The body of a solenoid claw that hangs on a cord: it houses the coil, carries the prongs and closes the magnetic circuit round a 14 mm plunger.

Heights are from the body's underside. A brass bush is pressed in from inside, with a sleeve 12.03 mm in diameter and 6 mm long. On the same inner floor stands the coil, 29.7 mm outside and 64 mm high. On it lies a steel pole disc, 29.9 mm by 4 mm. Above that, a cap enters with a spigot 29.9 mm in diameter and 7 mm long. The cap has three M3 holes at 120 degrees, 3.5 mm below its shoulder, and a lead exit of 4.5 mm opposite one of them.

The prong collar, with a 34.4 mm bore, slides on from above and must rest at 37 mm. If the claw snags, the winch pulls with 80 N. It knocks against the cabinet daily and players look at it. 400 a year.

It has to be magnetic steel and round, so I turn and bore it from free-cutting bar in one piece, then chrome plate it against knocks. The bush's seat is masked, so that plating doesn't spoil the press fit.

The stack sets the height: a 6 mm floor, 64 for the coil, 4 for the pole and 7 for the spigot make 81 mm, so the spigot just meets the pole disc as the cap's shoulder meets the rim. That keeps everything in but doesn't clamp it, since the cap's screws go in from the side: a coil under 64 mm has the difference as play, and a longer one lifts the cap, for which the screw holes leave 0.2 mm. The bore is 30 mm and the outside 34 mm. That wall has 201 mm² of section for the field, more than the plunger's 154 mm². The collar slides over it with 0.2 mm a side.

A band of 38 mm diameter ends in a square ledge at 37 mm, where the collar rests. Its lower edge is bevelled. The floor has a 12 mm hole for the sleeve. Near the top are three 3.4 mm holes for the cap's screws, which share the 80 N, and one of 4.5 mm for the lead.

The part in CadQuery (millimetres):

```python
"""Claw can."""

import cadquery as cq

CLEAR = {2: 2.4, 2.9: 3.2, 3: 3.4, 3.5: 3.9, 4: 4.5, 5: 5.5, 6: 6.6, 8: 9}  # clearance holes


def radial(d, turn, r, z, reach):
    """A round cutter along the radius at turn, reach to either side of r."""
    return (
        cq.Workplane("YZ", origin=(r, 0, z))
        .circle(d / 2)
        .extrude(reach, both=True)
        .rotate((0, 0, 0), (0, 0, 1), turn)
    )


CAN_R = 17
CAN_BORE = 30
CAN_H = 81
CAN_FLOOR = 6
BAND = (25, 37)
BAND_R = 19
CAP_SCREW_Z = 77.5
LEAD_D = 4.5
REST_SEAT = 12
PRONG_TURNS = (0, 120, 240)
CAN_PROFILE = [(REST_SEAT / 2, 0), (CAN_R - 2, 0), (CAN_R, 2), (CAN_R, BAND[0]), (BAND_R, BAND[0] + 2), (BAND_R, BAND[1]), (CAN_R, BAND[1]), (CAN_R, CAN_H),
               (CAN_BORE / 2 + 0.3, CAN_H), (CAN_BORE / 2, CAN_H - 0.3), (CAN_BORE / 2, CAN_FLOOR), (REST_SEAT / 2, CAN_FLOOR)]

can = cq.Workplane("XZ").polyline(CAN_PROFILE).close().revolve(360, (0, 0), (0, 1))
for turn in PRONG_TURNS:
    can = can.cut(radial(CLEAR[3], turn, CAN_R, CAP_SCREW_Z, 4))
can = can.cut(radial(LEAD_D, 180, CAN_R, CAP_SCREW_Z, 4))

result = can
```
